This piece closes a toy dinosaur's neck and carries the pin on which its head tips. From the centre of the body's flat neck face, whose 39.4 x 32 mm opening it must cover, the 2.5 x 50 mm pin lies crosswise 9 mm back and 25 up. The head's bosses start 19.8 mm to each side, and the head leaves a 15.7 mm radius free round the pin's middle, narrowing in an ellipse to nothing 21.6 mm to each side, but for two things: its heel, the flap by which a rod lifts it, comes within 14.6 mm of the pin's axis, and a screw tube behind within 13.1 mm. Wide open, its rear edge must stop 17.9 mm up.

The lower jaw, 61 mm wide, sinks into the top: underside 11 mm up, back wall 2 mm behind the centre. A 9 x 3 mm rod rises 3 mm ahead of the centre. A plate below offers two seats with 2.5 mm holes, 11.5 up, 14.3 back and 7.5 to each side. A 9 x 2.8 mm plug must pass up beside the pin. The head may be pulled with 90 N; 60,000 a year.

I use a moulded ABS shell with 1.7 mm walls: a short cone, 26.2 mm in radius at the foot, which covers the opening, and a rounded hood over the pin, which narrows likewise and ends 19.4 mm to each side. Draft takes the hood's 12.8 mm radius to 12.3 mm behind and 12 mm on top, so the head's screw tube passes with 0.8 mm to spare and its heel with 2.6 mm.

The pin is what carries load. Two pads hang from the hood's roof and thicken its ends to about 3.6 mm, so 90 N gives 45 / (2.5 x 3.6) = 5 MPa. The hole is 2.47 mm, which grips the pin. Two side pins in the mould form it; everything else draws straight down.

The top is cut to the jaw's shape with 0.15 mm of clearance, and open beneath it, which also frees the rod. Behind, a pad 26 mm wide rises to 17.85 mm as the head's stop. Two posts reach down to the plate's seats and take thread-forming screws. A 10 x 4 mm slot in the hood lets the plug through.

The part in build123d (millimetres):

```python
"""Collar."""

import functools
import math
from build123d import *

THIN = 1.7  # legs, tail, collar and tray
DRAFT = 0.7  # degrees, on posts and ribs
LEAN = 0.03  # draft of the sculpted skins, as a slope
SKIRT, RELIEF_FADE = 3, 10  # a skin runs this far past its parting; its relief reaches full height this far above it
FAR = 60  # beyond any wall
PILOT_D = 1.85
POST_D = 4.3
LEAD = 0.3
JAW = (((26.5, 3, 0, 47.5, 16.5, 30.5, 0, 2.6, 1),), (), ((16, 0), (38, 0)), (34, 20, 30), (32, 26))
HOOD = (((0, 14, 0, 12.8, 12.8, 19.8, 0, 2, 1),), (), ((-1, 0), (1, 0)), (12, 26, 20), (22, 22))
COLLAR_R, COLLAR_TOP_R, COLLAR_H, COLLAR_EDGE = 26.2, 24.8, 16.5, 2.5
JAW_BACK, JAW_PARTING, RIM = -2, 30, 23.5
HINGE = (-9, 25)
HINGE_D = 2.5
NAPE_PAD = 17.85, 13  # height and half width of the collar's stop for the head
COLLAR_SCREWS = (-14.3, 7.5)
NECK_SEAT = 11.5
HOOD_WIRES = (-8.2, -10.6)
LOOM_SLOT = (10, 4)


def sin(a):
    return math.sin(math.radians(a))


def cos(a):
    return math.cos(math.radians(a))


def tan(a):
    return math.tan(math.radians(a))


def depth_in(lumps, x, h, z):
    """How far a point lies outside the blended lumps; they lean in from the parting by LEAN, the draft."""
    f = 1000
    for cx, ch, cz, rx, rh, rz, tilt, n, blend in lumps:
        c, s = cos(tilt), sin(tilt)
        u, v, w = abs((x - cx) * c + (z - cz) * s) / rx, max(h - ch, 0) / rh, abs((z - cz) * c - (x - cx) * s) / rz
        m = (u ** n + v ** n + w ** n) ** (1 / n)
        d = (m - 1) / math.hypot((u / m) ** (n - 1) / rx, (v / m) ** (n - 1) / rh, (w / m) ** (n - 1) / rz) if m > 1e-6 else -min(rx, rh, rz)
        d = d if blend > 0 else -d
        f = (min(f, d) if blend > 0 else max(f, d)) - max(1 - abs((f - d) / blend), 0) ** 3 * blend / 6
    return f + LEAN * h


def skin_point(lumps, start, way, inset):
    """Where a line from start leaves the lumps, inset under their skin."""
    out = lambda t: depth_in(lumps, *(p + t * q for p, q in zip(start, way))) + inset
    a, b = 0, 0.5
    fa, fb = out(a), out(b)
    while fb < 0:
        a, fa, b = b, fb, b + min(max(-fb, 0.5), 6)
        fb = out(b)
    for _ in range(5):
        t = a - fa * (b - a) / (fb - fa)
        f = out(t)
        a, fa, b, fb = (t, f, b, fb) if f < 0 else (a, fa, t, f)
    return [p + t * q for p, q in zip(start, way)]


@functools.cache
def dabs(relief):
    """A relief's lines as a row of soft dabs: x, z, height, width."""
    row = []
    for width, path in relief:
        row += [(*path[0], width)] if len(path) == 1 else []
        for a, b in zip(path, path[1:]):
            length = math.dist(a[:2], b[:2])
            count = math.ceil(2 * length / width)
            for k in range(count):
                x, z, high = (u + (v - u) * (k + 0.5) / count for u, v in zip(a, b))
                row.append((x, z, high * length / count / width / math.sqrt(math.pi), width))
    return row


def raised(relief, x, h, z):
    """A point of the skin lifted by the relief, which fades out toward the parting."""
    fade = min(max(h / RELIEF_FADE, 0), 1)
    lift = sum(high * math.exp(-q) for px, pz, high, width in dabs(relief) if (q := ((x - px) ** 2 + (z - pz) ** 2) / width ** 2) < 12)
    return x, z, h + lift * fade * fade * (3 - 2 * fade)


def under_skin(skin, past):
    """The solid between a skin and the plane z = -past."""
    stock = Solid.make_box(600, 600, 100, Plane((-300, -300, -past)))
    return sorted(stock.split(skin, Keep.ALL), key=lambda part: part.bounding_box(optimal=False).diagonal)[-2]


@functools.cache
def sculpt(form, inset=0.0, past=0.0):
    """One smooth solid that stands on the plane XY (or reaches past it): the form's skin, or the room inset under it."""
    lumps, relief, spine, (rx, rh, rz), (nu, nv) = form
    if inset > 0:  # fine lines don't show inside
        relief, nu, nv = tuple(line for line in relief if line[0] > 3), max(nu * 2 // 3, 18), max(nv * 2 // 3, 14)
    bow, grid = Edge.make_bezier(*spine), []
    for i in range(nu + 1):
        grid.append([])
        for j in range(nv + 1):
            p, q = 2 * i / nu - 1, 2 * j / nv - 1
            u, v = p * math.sqrt(1 - q * q / 2), q * math.sqrt(1 - p * p / 2)
            r = max(math.hypot(u, v), 1e-9)
            du, dv, dh = rx * u / r * sin(90 * r), rz * v / r * sin(90 * r), rh * cos(90 * r)
            size, k = math.hypot(du, dv, dh), (1 + u) / 2
            at, ahead = bow.position_at(k, PositionMode.PARAMETER), bow.tangent_at(k, PositionMode.PARAMETER)
            start, way = (at.X, -SKIRT, at.Y), ((du * ahead.X - dv * ahead.Y) / size, dh / size, (du * ahead.Y + dv * ahead.X) / size)
            grid[-1].append(raised(relief, *skin_point(lumps, start, way, inset)))
    return under_skin(Shell.make_loft([Wire([Edge.make_spline(row, parameters=list(range(nv + 1)))]) for row in grid]).face(), past)


def post(at, tip, root, d, draft=DRAFT):
    """A round post, or the hole that one leaves: d across at z = tip, and wider by its draft at z = root."""
    wide = d + 2 * abs(root - tip) * tan(draft)
    plane = Plane((*at, tip), z_dir=(0, 0, root - tip), x_dir=(cos(37), sin(37), 0))
    return Solid.make_cone(d / 2, wide / 2, abs(root - tip), plane) if draft else Solid.make_cylinder(d / 2, abs(root - tip), plane)


def turned(at, profile):
    """A solid of revolution about z from its (radius, z) corners."""
    corners = [(0, profile[0][1]), *profile, (0, profile[-1][1])]
    return Solid.revolve(Face(Wire.make_polygon([(r * cos(37), r * sin(37), z) for r, z in corners])), 360, Axis.Z).moved(Pos(*at))


def bore(at, mouth, floor, d, draft=0.55):
    """A hole with a lead-in at its mouth; it is d across half way down."""
    way, more = math.copysign(1, floor - mouth), abs(floor - mouth) / 2 * tan(draft)
    return turned(at, [(d / 2 + more + LEAD + 0.1, mouth - 0.1 * way), (d / 2 + more, mouth + LEAD * way), (d / 2 - more, floor)])


def outline(corners, z=0.0, r=0.0, grow=0.0):
    """A polygon with corners of radius r, grown on all sides."""
    points = [Vector(*p, z) for p in corners]
    turn = math.copysign(1, sum(a.X * b.Y - a.Y * b.X for a, b in zip(points, points[1:] + points[:1])))
    marks = []
    for a, b, c in zip(points[-1:] + points[:-1], points, points[1:] + points[:1]):
        u, v = (b - a).normalized(), (c - b).normalized()
        bend = math.atan2(u.cross(v).Z * turn, u.dot(v))
        out = Vector((u + v).Y, -(u + v).X).normalized() * turn
        tip = b + out * (grow / math.cos(bend / 2))
        radius = r and max(min(r, 0.48 * min((b - a).length, (c - b).length) / math.tan(abs(bend) / 2)) + math.copysign(1, bend) * grow, 0.1)
        run = radius * math.tan(abs(bend) / 2)
        marks.append((tip - u * run, tip - out * math.copysign(radius / math.cos(bend / 2) - radius, bend), tip + v * run))
    edges = []
    for mark, after in zip(marks, marks[1:] + marks[:1]):
        edges += ([Edge.make_three_point_arc(*mark)] if r else []) + [Edge.make_line(mark[2], after[0])]
    return Wire(edges)


def block(corners, tip, root, r=0.0, grow=0.0, draft=DRAFT):
    """A prism that has this outline at z = tip and is wider by its draft at z = root."""
    if not draft:
        return Solid.extrude(Face(outline(corners, tip, r, grow)), (0, 0, root - tip))
    return Solid.make_loft([outline(corners, tip, r, grow), outline(corners, root, r, grow + abs(root - tip) * tan(draft))], ruled=True)


def rect(at, length, width, angle=0):
    return [(at[0] + u * cos(angle) - v * sin(angle), at[1] + u * sin(angle) + v * cos(angle))
            for u, v in ((length / 2, -width / 2), (length / 2, width / 2), (-length / 2, width / 2), (-length / 2, -width / 2))]


def span(x0, x1, y0, y1):
    return [(x0, y0), (x1, y0), (x1, y1), (x0, y1)]


def pair(x, y):
    return (x, y), (x, -y)


def across(solid):
    """Stands a side view (x, z, toward the right) upright."""
    return solid.moved(Plane.XZ.location)


def jaw_body(inset=0.0):
    return sculpt(JAW, inset, 1 if inset else 0).moved(Plane((0, 0, JAW_PARTING), x_dir=(1, 0, 0), z_dir=(0, 0, -1)).location)


def behind_jaw(inset=0.0):
    """All that lies behind the jaw's back wall."""
    return block(span(-FAR, JAW_BACK + inset - 0.3, -FAR, FAR), JAW_PARTING + 15, -5)


def hood(inset=0.0):
    return sculpt(HOOD, inset).moved(Pos(HINGE[0], 0, HINGE[1] - HOOD[0][0][1]))


def collar_body(inset=0.0):
    neck = Solid.make_cone(COLLAR_R - inset, COLLAR_TOP_R - inset, COLLAR_H - inset + bool(inset), Plane((0, 0, -bool(inset))))
    return neck.fillet(COLLAR_EDGE - inset, [neck.edges().sort_by(Axis.Z)[-1]]) + hood(inset)


def jaw_seat(grow=0.0):
    """What the jaw takes from the collar."""
    return (jaw_body(-0.15 - grow) + block(span(-20, 20, -23.5, 23.5), RIM, FAR, draft=0)) - behind_jaw(-0.15 - grow)


def collar_window(grow=0.0):
    """The top is open under the jaw."""
    return post((0, 0), COLLAR_H + 1, 5, 2 * (COLLAR_TOP_R - COLLAR_EDGE + grow)) - behind_jaw(-0.2 - grow)


def hood_slot(grow=0.0):
    """The loom leaves over the hinge pin, ahead of the head's screw tube and beside the heel."""
    return block(rect(HOOD_WIRES, *LOOM_SLOT, 90), HINGE[1] + 3, FAR, 1, grow)


back_wall = block(span(JAW_BACK - THIN, FAR, -FAR, FAR), COLLAR_H - THIN - 0.1, FAR)
pin_pads = [block(rect((HINGE[0], s * 18.8), 6, 6), HINGE[1] - 3, FAR) for s in (1, -1)]
nape = post((0, 0), NAPE_PAD[0], COLLAR_H - COLLAR_EDGE, 2 * COLLAR_TOP_R - 0.2) & block(span(-FAR, HINGE[0], -NAPE_PAD[1], NAPE_PAD[1]), COLLAR_H + 3, 0)
with BuildPart() as collar:
    add([collar_body(), nape])
    add(collar_body(THIN).cut(back_wall, *pin_pads, *[post(p, NECK_SEAT, FAR, POST_D) for p in pair(*COLLAR_SCREWS)]), mode=Mode.SUBTRACT)
    add(jaw_seat(), mode=Mode.SUBTRACT)
    add([collar_window(), across(post(HINGE, -FAR, FAR, HINGE_D - 0.03, 0)), hood_slot(),
         *[bore(p, NECK_SEAT, NECK_SEAT + 7.2, PILOT_D) for p in pair(*COLLAR_SCREWS)]], mode=Mode.SUBTRACT)

result = collar.part
```
